A servo motor drives a ball screw inside a travelling aluminium channel, open below. One part must hold the motor and the screw's fixed bearings in line. Datum: screw axis at the motor's face; z runs along the screw.

- Motor: 60 mm flange, 50 mm pilot 3 mm long, four M5 screws on a 70 mm circle.
- Coupling: 32 mm in diameter, z = 16 to 48, clamped by screws reached from below. It takes 0.15 mm of offset.
- Bearing pair: 28 mm outside, z = 57 to 73. A cap with a 1.5 mm spigot clamps it with four M4 screws on a 28 mm square.
- The channel's ceiling is 31 mm above the axis, with a seat 64 mm wide. M5 screws come down at x = ±19, z = 22 and 43; 4 mm dowels at x = ±19, z = 32.5.
- A grease gutter hangs 27.5 mm below the axis on two M3 screws at x = ±8, z = 61.
- Peak thrust 543 N. 100 a year.

One block keeps motor and bearings in line without adjustment, so I mill the housing from 6061-T6, 60 mm wide and 74 mm long. From the side it is a U: a 12 mm motor wall, a 21 mm bearing wall and a 13 mm floor against the ceiling. The open side gives a key access to the coupling.

Pilot and bearing seat are bored from opposite ends in two set-ups. The coupling absorbs the small offset that results.

The bearing seat is 28 mm in diameter, with a shoulder at z = 57. Its mouth is at z = 74. The cap's spigot therefore enters 1 mm and meets the bearings while 0.5 mm stays open under the cap, so the screws clamp the bearings and not the housing.

Two dowels locate the block. If they took all the thrust, 543 N over two 4 mm pins is 22 N/mm². The bearing wall runs down to 27.5 mm and takes the gutter's M3 threads. The part is anodised, with its fits masked.

CAD program (CadQuery, mm):

```python
"""Y drive housing. +y points down: the channel's ceiling lies at y = -31, the gutter at y = 27.5."""

import math
import cadquery as cq

FLANGE = 60
PILOT_D = 50
MOTOR_PCD = 70
COUPLING_D = 32
WALL_AT = 53
BEARING_AT = 57
CAP_SPIGOT = 1.5
CAP_GAP = 0.5
CAP_PITCH = 28
HOUSING_WALL, HOUSING_FLOOR, HOUSING_HOLES = 12, 18, [(u, s) for u in (-19, 19) for s in (22, 43)]
HOUSING_DOWELS = [(-19, 32.5), (19, 32.5)]
LARGE = dict(bearing=(12, 28, 8))
DOWEL_D = 4
DOWEL_L = 12
DOWEL_PRESS = 0.02
LEAD_IN = 0.5
PILOT_L = 3
RAM_CEILING = 31
GUTTER_DROP = 27.5
GUTTER_PITCH = 16
PITCH = {3: 0.5, 4: 0.7, 5: 0.8, 6: 1, 8: 1.25, 10: 1.5, 16: 2}  # ISO 261 coarse
BOTH = (-1, 1)


def grid(du, dv, u=0, v=0):
    """The corners of a rectangular pattern; a pair if one pitch is 0."""
    return sorted({(u + a * du / 2, v + b * dv / 2) for a in BOTH for b in BOTH})


def circle_of_four(pcd, u=0, v=0):
    return grid(pcd / math.sqrt(2), pcd / math.sqrt(2), u, v)


def holes(face, at, d, depth):
    return face.pushPoints(at).circle(d / 2).extrude(depth)


def tapped(face, at, d, depth):
    """Blind threads, with the tap drill three pitches deeper. The sign of depth is the way in."""
    drill = holes(face, at, d - PITCH[d], depth + math.copysign(3 * PITCH[d], depth))
    return drill.union(holes(face, at, d, depth))


def dowel_seats(face, at, depth):
    """Holes that grip half of a dowel, drilled on to a depth. The sign of depth is the way in."""
    drill = holes(face, at, DOWEL_D - 0.4, depth)
    return drill.union(holes(face, at, DOWEL_D - DOWEL_PRESS, math.copysign(DOWEL_L / 2, depth)))


def turned(corners):
    """Revolves an outline of (radius, z) about z."""
    return cq.Workplane("XZ").polyline(corners).close().revolve(360, (0, 0, 0), (0, 1, 0))


def bearing_end(screw):
    """How far the inner end of a screw's bearing pair lies from the motor's face."""
    return BEARING_AT + 2 * screw["bearing"][2]


def housing_face(screw):
    """How far the face under a bearing cap lies from the motor's."""
    return bearing_end(screw) + CAP_SPIGOT - CAP_GAP


def bearing_seat(screw):
    """The seat of a pair of angular-contact bearings, with its shoulder and the cap's threads."""
    face, d = housing_face(screw), screw["bearing"][1]
    seat = turned([(0, WALL_AT), (d / 2 - 2, WALL_AT), (d / 2 - 2, BEARING_AT), (d / 2, BEARING_AT),
                   (d / 2, face - LEAD_IN), (d / 2 + LEAD_IN, face), (0, face)])
    cap_face = cq.Workplane("XY", origin=(0, 0, face))
    return seat.union(tapped(cap_face, grid(CAP_PITCH, CAP_PITCH), 4, -9))


def motor_seat(wall):
    """The motor's pilot, and the coupling's way through the wall."""
    return turned([(0, 0), (PILOT_D / 2 + LEAD_IN, 0), (PILOT_D / 2, LEAD_IN), (PILOT_D / 2, PILOT_L + 1),
                   (COUPLING_D / 2 + 1, PILOT_L + 1), (COUPLING_D / 2 + 1, wall), (0, wall)])


def drive_housing(screw, stand, crown):
    """Motor flange and bearing seat in one piece."""
    face, top = housing_face(screw), FLANGE / 2
    motor_face = cq.Workplane("XY")
    foot = cq.Workplane("XZ", origin=(0, -stand, 0))
    return (
        cq.Workplane("YZ")
        .polyline([(-stand, 0), (top, 0), (top, HOUSING_WALL), (-HOUSING_FLOOR, HOUSING_WALL), (-HOUSING_FLOOR, WALL_AT),
                   (crown, WALL_AT), (crown, face), (-stand, face)])
        .close()
        .extrude(FLANGE / 2, both=True)
        .cut(motor_seat(HOUSING_WALL))
        .cut(tapped(motor_face, [h for h in circle_of_four(MOTOR_PCD) if h[1] < 0], 5, 10))
        .cut(holes(motor_face, [h for h in circle_of_four(MOTOR_PCD) if h[1] > 0], 5, HOUSING_WALL))
        .cut(bearing_seat(screw))
        .cut(holes(foot, HOUSING_HOLES, 5, HOUSING_FLOOR - stand))
        .cut(dowel_seats(foot, HOUSING_DOWELS, HOUSING_FLOOR - stand))
    )


GUTTER_HOLES = grid(GUTTER_PITCH, 0, 0, WALL_AT + 8)

gutter_face = cq.Workplane("XZ", origin=(0, GUTTER_DROP, 0))
result = drive_housing(LARGE, RAM_CEILING, GUTTER_DROP).cut(tapped(gutter_face, GUTTER_HOLES, 3, 7))
```
